A hollow aluminium mast stands on a delivery robot's steel deck, and people lean on it. Two identical members, one each side, join it to the deck; this brief is for one of them. Heights are from the deck's top.

- Bending: 114 N m each, fore and aft, at deck level.
- Mast: slips down from above. Its cavity leaves 16.4 mm fore and aft and 33 mm across.
- Screws: four M5 × 16 from behind, on 15 mm across × 20 mm high, centred 17 mm up. They first pass 8 mm of mast wall and strip.
- Deck: 5 mm steel plate, slotted to suit. Below it a steel rib, 35 mm deep, meets the rear face.
- Nothing below −45 mm.
- It must come off the mast again for repairs.
- 1,000 a year.

Sawn flat bar suits this part: the section is a plain rectangle, and bright bar of 30 × 16 mm fills the cavity with 0.4 mm of play fore and aft.

The screw holes make the weakest section. Two 5 mm holes side by side leave 20 mm of width, a modulus of 853 mm³ and 134 MPa under 114 N m. S355 gives a factor of 2.6 and welds readily to deck and rib.

The bar is 130 mm long. It stands 90 mm up in the mast, so the bending is passed on by a long lever and not by the screws alone. It reaches 40 mm down, through the plate and along the rib's whole depth, for a long weld. The four M5 threads go right through, and each screw has 8 mm of grip. A 1 mm chamfer at the top leads the mast on.

The part in CadQuery (millimetres):

```python
"""Mast tongue."""

import cadquery as cq

SIDES = (-1, 1)  # left, right; or lower, upper
DECK_T = 5
RIM_H = 35
SHELF_GROUP = (15, 20)
FOOT_ROW = 17
TONGUE = (16, 30)
TONGUE_UP = 90
TONGUE_LEAD = 1


def grid(x, y, dx, dy):
    """The four corners of a dx by dy pattern about x, y."""
    return [(x + i * dx / 2, y + j * dy / 2) for i in SIDES for j in SIDES]


holes = (
    cq.Workplane("YZ")
    .pushPoints(grid(0, FOOT_ROW, *SHELF_GROUP))
    .circle(2.5)
    .extrude(TONGUE[0], both=True)
)

tongue = (
    cq.Workplane("XY", origin=(0, 0, -(DECK_T + RIM_H)))
    .box(*TONGUE, TONGUE_UP + DECK_T + RIM_H, centered=(True, True, False))
    .faces(">Z")
    .edges()
    .chamfer(TONGUE_LEAD)
    .cut(holes)
)

result = tongue
```
